This is the hull-side wall of a rubber-track frame; 300 are needed a year. Measured from the drive's axis, forward and up, it sits on two 49.4 mm stubs at (311, 32) and (615, 32), and holds the M10 screws of three roller axles at (230, −83), (460, −83) and (690, −83). The wheel drive has a 170 mm flange, a 100 mm pilot and six M10 screws on a 136 mm circle, and peaks at 800 N m; a 10 mm doubler backs the wall there. Rails for the idler's slide join the wall from 750 to 900 mm forward, between 51 mm below the axis and 1 mm above. The track's inner face passes 128 mm below the axis, and its upper run slopes from 128 mm above the axis to 103 mm above the idler, which stands at (865, −25). One stub may carry 12 kN, in mud and stones.

One laser cut from 8 mm S355 gives the outline and every hole, so drive, rollers and stubs are in line without a drilling jig. The plate can then be welded to the rails and the rest of the frame.

With the doubler at the drive, eight millimetres are enough: a stub bears with 12 kN / (50 × 8) = 30 MPa, and each drive screw carries 800 / (6 × 0.068) = 2.0 kN from the torque. The track's pull, 800 / 0.128 = 6.3 kN, adds 6.3 / 6 = 1.0 kN, so the worst placed screw carries about 3 kN.

Round the drive the plate ends in a 90 mm radius, 5 mm outside the flange. Each roller screw sits in a lobe of 22 mm radius. Between the lobes the lower edge rises to 60 mm below the drive's axis, which leaves 68 mm above the track for stones and mud to get out. The top edge slopes with the track's upper run and stays below it.

The part in CadQuery (millimetres):

```python
"""Frame inner. x runs rearward from the machine's middle and y up from the ground; the drive's axis is at (345, 160)."""

import math
import cadquery as cq

EYE = "eye"
CLEAR = {3: 3.4, 4: 4.5, 5: 5.5, 6: 6.6, 8: 9, 10: 11, 12: 13.5, 16: 17.5}
STUBS = [(-270, 192), (34, 192)]
STUB_SEAT = 50
CARCASS_T = 18
TREAD_H = 14
SPROCKET_R = 128
ROLLER_R = 45
TRACK_T = CARCASS_T + TREAD_H
SPROCKET_AT = (345, SPROCKET_R + TRACK_T)
ROLLERS = [(y, ROLLER_R + TRACK_T) for y in (-345, -115, 115)]
FRAME_T = 8
FRAME_SILL, FRAME_LOBE = 100, 22
FRAME_NOSE = [(-520, 228, 40), (-580, 195, 40), (-580, FRAME_SILL, 30)]
FRAME_TAIL = [(192, FRAME_SILL, 10), (192, 262, 10)]
DRIVE_PILOT = 100
DRIVE_FLANGE = (170, 16)
DRIVE_BOLT_R = 68
DRIVE_SCREWS = 6


def polar(radius, angle, centre=(0, 0)):
    return centre[0] + radius * math.cos(math.radians(angle)), centre[1] + radius * math.sin(math.radians(angle))


def bearing(a, b):
    return math.degrees(math.atan2(b[1] - a[1], b[0] - a[0]))


def bolt_circle(radius, count, first=0):
    return [polar(radius, first + 360 * k / count) for k in range(count)]


def outline(nodes):
    """The closed profile of a chain of straight lines and tangent arcs."""
    runs, arcs = [], []
    for a, b in zip(nodes, nodes[1:] + nodes[:1]):
        ra, rb = (n[2] if EYE in n else 0 for n in (a, b))
        way = bearing(a, b) + math.degrees(math.asin((ra - rb) / math.dist(a[:2], b[:2])))
        runs.append(way)
    for node, before, after in zip(nodes, runs[-1:] + runs, runs):
        radius, turn = node[2], (after - before + 180) % 360 - 180
        if EYE in node:
            centre, turn, side = node, turn % 360, 90
        else:
            side = math.copysign(90, turn)
            centre = polar(radius / math.cos(math.radians(turn / 2)), before + turn / 2 + side, node)
        arcs.append([polar(radius, before + turn * k - side, centre) for k in (0, 0.5, 1)])
    start, middle, end = arcs[0]
    profile = cq.Workplane("XY").moveTo(*start).threePointArc(middle, end)
    for start, middle, end in arcs[1:]:
        profile = profile.lineTo(*start).threePointArc(middle, end)
    return profile.close()


DRIVE_BOLTS = bolt_circle(DRIVE_BOLT_R, DRIVE_SCREWS)


def shifted(points, by):
    return [(x + by[0], y + by[1]) for x, y in points]


def frame_outline(tail):
    sill = [node for y, z in ROLLERS for node in ((y - 42, FRAME_SILL, 12), (y, z, FRAME_LOBE, EYE), (y + 42, FRAME_SILL, 12))]
    return FRAME_NOSE + sill + tail


tail = [(230, FRAME_SILL, 40), (*SPROCKET_AT, DRIVE_FLANGE[0] / 2 + 5, EYE), (*FRAME_TAIL[1][:2], 100)]

result = (
    outline(frame_outline(tail))
    .extrude(FRAME_T)
    .faces(">Z")
    .workplane(origin=(0, 0, 0))
    .pushPoints(STUBS)
    .hole(STUB_SEAT)
    .pushPoints(ROLLERS + shifted(DRIVE_BOLTS, SPROCKET_AT))
    .hole(CLEAR[10])
    .pushPoints([SPROCKET_AT])
    .hole(DRIVE_PILOT + 0.4)
)
```
